- Carries oil up the back of a pedestal, from a lower manifold to an upper one. One tube brings pressure and the other takes the return.
- Datum: the bottom of the lower fitting's socket, which opens straight up.
- The upper socket opens straight down. Its bottom is 281 mm above the datum and 179 mm to one side.
- Both sockets take 12 mm tube, 14 mm deep, gripped by a cutting ring and union nut.
- The two tubes splay slightly apart toward the top, by the same amount on each side.
- 10 MPa, up to 5 L/min, no movement between the ends.
- Two a year.

Both ends are upright and offset in one direction, so the tube can be a flat S. That makes the left and right tubes the same piece, simply turned to suit their splay.

I bend it from 12 × 1.5 mm steel tube. At 10 MPa the wall carries 10 × 9 / (2 × 1.5) = 30 MPa, and 5 L/min flows at about 1.3 m/s in the 9 mm bore.

Two 45-degree bends of 30 mm radius make the sideways step. The lower leg is 45 mm to the bend's corner, which leaves about 33 mm straight. A cutting-ring joint needs twice its nut's length of straight tube, here 2 × 15.5 = 31 mm; a 40 mm leg would leave about 28 mm, which is 3 mm too short. The upper leg has about 45 mm straight. The cut length is about 353 mm. Zinc plating protects the outside.

The part in OpenSCAD (millimetres):

```openscad
// Riser tube, lying flat: the origin is the datum, +X points up and +Y toward the upper socket's side.

$fn = 96;

CARRIAGE_TOP = 742;
FOOT_T = 25;
FOOT_TOP = CARRIAGE_TOP + FOOT_T;
COLUMN_Y = -460;
WEB_T = 6;
WEB_OFFSETS = [-3, 23];
LEDGE_T = 12;
FOOT_BLOCK = [130, 46, 46];
FOOT_BLOCK_Y = -330;
FOOT_PORT_X = 17;
FOOT_BLOCK_Z = FOOT_TOP + LEDGE_T;
PAD_T = 10;
HEAD_BLOCK_Z = 1138;
HEAD_WAY_BACK = 32;
HEAD_BLOCK_Y = COLUMN_Y + WEB_OFFSETS[0] - WEB_T / 2 - PAD_T;
HEAD_PORT_XS = [36, 62];
TUBE_D = 12;
TUBE_WALL = 1.5;
TUBE_R = 30;
TUBE_SLANT = 45;
FITTING_L = 30;
SOCKET_L = 14;
RISER_LEG = 45;  // leaves 33 straight; the cutting-ring joint needs 31
EPS = 0.01;

RISER_FROM = FOOT_BLOCK_Z + FOOT_BLOCK[2] + FITTING_L - SOCKET_L;
RISER_RISE = HEAD_BLOCK_Z - FITTING_L + SOCKET_L - RISER_FROM;
RISER_SHIFT = [HEAD_PORT_XS[0] - FOOT_PORT_X, HEAD_BLOCK_Y - HEAD_WAY_BACK - FOOT_BLOCK_Y];
RISER_OFFSET = norm(RISER_SHIFT);
RISER_TOP_BEND = RISER_LEG + RISER_OFFSET / tan(TUBE_SLANT);
SLANT_L = RISER_OFFSET / sin(TUBE_SLANT);
BEND_L = TUBE_R * tan(TUBE_SLANT / 2);  // from a corner of the path to the start of its arc

// Round bar along X.
module straight(d, from, to) {
    translate([from, 0, 0])
        rotate([0, 90, 0])
            cylinder(d = d, h = to - from);
}

// Round bar that leaves the origin along +X and turns toward +Y.
module bend(d) {
    translate([0, TUBE_R, 0])
        rotate([0, 0, -90])
            rotate_extrude(angle = TUBE_SLANT, $fn = 192)
                translate([TUBE_R, 0])
                    circle(d = d, $fn = 96);
}

// Round bar along the riser's middle line, longer by over at both ends.
module riser(d, over = 0) {
    straight(d, -over, RISER_LEG - BEND_L + EPS);
    translate([RISER_LEG - BEND_L, 0, 0])
        bend(d);
    translate([RISER_LEG, 0, 0])
        rotate([0, 0, TUBE_SLANT]) {
            straight(d, BEND_L - EPS, SLANT_L - BEND_L + EPS);
            translate([SLANT_L - BEND_L, 0, 0])
                mirror([0, 1, 0])
                    bend(d);
        }
    translate([0, RISER_OFFSET, 0])
        straight(d, RISER_TOP_BEND + BEND_L - EPS, RISER_RISE + over);
}

module riser_tube() {
    difference() {
        riser(TUBE_D);
        riser(TUBE_D - 2 * TUBE_WALL, over = 1);
    }
}

riser_tube();
```
